A smoked, see-through dome closes the muzzle of a toy robot's cannon arm. It is loaded from behind into a finished ring. With the end face of the arm's tube as zero and plus outward, the ring's opening is 30.16 mm across from +3.6 to +6.6 mm. At +3.6 mm there is a ledge facing backward. Behind the ledge the ring's bore is 32.8 mm across and widens to the rear. The dome should bulge visibly beyond the ring, but by no more than 6 mm. If the robot falls forward with its arm raised, the dome strikes the floor first, with 0.9 kg behind it. It must not shatter into sharp pieces or come out. One per robot, 120,000 robots a year.

A see-through part that lands first wants polycarbonate, which bends and dents where clearer but brittle plastics splinter. Injection moulding gives it a polished face straight from the tool.

The crown rises to +11 mm, 4.4 mm beyond the ring, as a shallow curve that spreads a blow toward the rim. The wall is about 1.3 mm throughout, so it fills evenly and shows no sink marks.

The barrel is 30.04 mm across at the ledge and slips into the opening with 0.12 mm to spare. Behind it a flange of 32.4 mm, 1.2 mm thick, bears on the ledge and laps it by about 1 mm. It can't leave forward, and cement keeps it from being pushed back. The flange has about 0.3 mm of room round it in the ring's bore.

The pin gate goes under the flange, where its mark is hidden. The fall itself still has to be tested.

The part in OpenSCAD (millimetres):

```openscad
// Muzzle dome.

$fn = 96;

outside = [[16.2, 2.4], [16.1, 3.6], [15.02, 3.6], each arc(14.95, 6.2, 11)];
inside = [[13.7, 2.3], each arc(13.6, 5.7, 9.7)];

// Points of a dome from radius r at height low towards its crown at height high.
function arc(r, low, high) = [
    for (k = [0 : 11])
        let (rad = 180 / PI, a = (1 - k / 12) * rad)
        [r * sin(a) / sin(rad), low + (high - low) * (cos(a) - cos(rad)) / (1 - cos(rad))]
];

// A profile of [radius, height] revolved about Z; its ends are closed to the axis.
module spun(profile) {
    rotate_extrude()
        polygon([[0, profile[0][1]], each profile, [0, profile[len(profile) - 1][1]]]);
}

difference() {
    spun(outside);
    spun(inside);
}
```
